The pushing jaw of a carton gripper is a 3 mm steel plate that runs down, steps 80 mm forward on a level shelf, and runs down again to the pad, and two of these parts stop it folding at the step. From the corner where the plate's front meets the shelf's top (inside bend radius 4), a 30 x 30 x 2 square tube lies on the shelf with its middle 62 forward, a cylinder pushes the plate through a bar between heights 177 and 227, and 5 mm ribs, 10 deep at height 13 and about 100 deep at 177, stand behind the plate in line with each part. The pad's reaction is 585 N for each part, 68 below the shelf, and the yearly need is 48.

The pad's force tries to open the corner, and a 3 mm sheet can't resist that alone. The tube collects the twist along the jaw, so the gusset must take it from the tube and bring it up to where the cylinder pushes.

It is a flat 5 mm plate in S235, as thick as the rib behind it, so the two work as one web through the sheet. A notch fits over the tube, with 0.2 a side for welding, and grips it on the top and both sides.

The gusset is 87 deep just above the tube and tapers to 10 at a height of 225, almost the top of the push bar, because the rib behind the sheet deepens over the same height. At 40 above the shelf the moment is 585 N x 108 mm, which over 5 x 87²/6 mm³ makes 10 MPa.

The inner corner is cut off by 8, so that it clears the sheet's bend. The rest is a laser outline and needs no machining.

CAD program (CadQuery, mm):

```python
"""Jaw gusset. Hooks over the jaw's tube; the origin is the corner between the plate's front and the shelf's top, y is up and -x is forward."""

import cadquery as cq

WELD_PLAY = 0.2  # on each side of a tube or shaft that is welded into a plate
CLAMP_Y = 110
CLAMP_RIB = (150, 265, 5)
JAW_TUBE = 30
JAW_TUBE_T = 2
JAW_TUBE_Y = 48
GUSSET_H, GUSSET_TIP, GUSSET_SNIPE = 225, 10, 8  # one in front of each rib

(near, far), high, tip = (JAW_TUBE_Y - CLAMP_Y + side * (JAW_TUBE / 2 + WELD_PLAY) for side in (-1, 1)), JAW_TUBE, GUSSET_TIP
edge = [(far, 0), (-GUSSET_SNIPE, 0), (0, GUSSET_SNIPE), (0, GUSSET_H), (-tip, GUSSET_H), (near - tip, high + tip), (near - tip, JAW_TUBE_T)]
notch = [(near, JAW_TUBE_T), (near, high), (far, high)]
gusset = cq.Workplane("XY").polyline(edge + notch).close().extrude(CLAMP_RIB[2])
for (x, y), r in ((edge[5], 20), (notch[1], 2 * JAW_TUBE_T), (notch[2], 2 * JAW_TUBE_T)):
    corner = cq.selectors.NearestToPointSelector((x, y, CLAMP_RIB[2] / 2))
    gusset = gusset.edges("|Z").edges(corner).fillet(r)

result = gusset
```
